A drone's satellite antenna housing also holds its barometer. The housing stands on a hollow neck that opens into the hull, and air pushed up from the hull would upset the height reading. This part closes the neck round the antenna lead.

- Neck bore: 9.3 mm at the housing's floor, narrowing evenly to 9.0 mm at its lower end, 13.2 mm below.
- Lead: round, 2.4 mm, on the neck's axis. Its six thin wires fan out to a plug under a circuit board 8.4 mm above the floor, so they need room to spread at or below floor level.
- Floor: flat and clear to 13 mm from the axis.
- The part is put in from above and must not slip through into the hull.
- Damp, salty air; 1,000 a year.

The seal has to grip two things at once, a tapered bore and a soft lead, so I mould it in silicone as a bung. The shank is 10 mm across, 0.7 to 0.8 mm over the bore where it sits, and 8 mm long. Its lower end tapers to 8.4 mm, so it starts into the neck by hand. A head 12 mm across and 1 mm thick lies on the floor and stops it from going through.

The hole is 2.1 mm for the 2.4 mm lead. It grips over the lower 4 mm only. Above that it opens into a funnel, 8 mm across at the top and 5 mm deep, where the six wires part before they reach their plug. Without the funnel they would have to spread in the few millimetres under the board. The round shape parts under the head and comes out of a simple press mould.

CAD program (build123d, mm):

```python
"""Neck seal. A bung that stays on the satellite lead; its head lies on the housing's floor."""

from build123d import *

NECK_BORE = 9
NECK_BUNG_D, NECK_BUNG_L, NECK_BUNG_HEAD, NECK_BUNG_HOLE = 10, 8, (12, 1), 2.1
NECK_FUNNEL_D, NECK_FUNNEL_L = 8, 5  # room in the bung for the lead's six wires to spread to their plug


def half_section(corners):
    """The half section of a round piece from (radius, z) corners; a third number rounds that corner."""
    with BuildSketch(Plane.XZ) as section:
        with BuildLine():
            Polyline(*[corner[:2] for corner in corners], close=True)
        make_face()
        for radius, z, *rounding in corners:
            if rounding:
                fillet(section.vertices().sort_by_distance((radius, z, 0))[0], rounding[0])
    return section.sketch


def turned(corners):
    with BuildPart() as piece:
        revolve(half_section(corners), axis=Axis.Z)
    return piece.part


(head, height), hole, shank = NECK_BUNG_HEAD, NECK_BUNG_HOLE / 2, NECK_BUNG_D / 2
funnel = [(NECK_FUNNEL_D / 2, height), (hole, height - NECK_FUNNEL_L)]

result = turned([(hole, -NECK_BUNG_L), (NECK_BORE / 2 - 0.3, -NECK_BUNG_L), (shank, 1.5 - NECK_BUNG_L), (shank, 0), (head / 2, 0), (head / 2, height), *funnel])
```
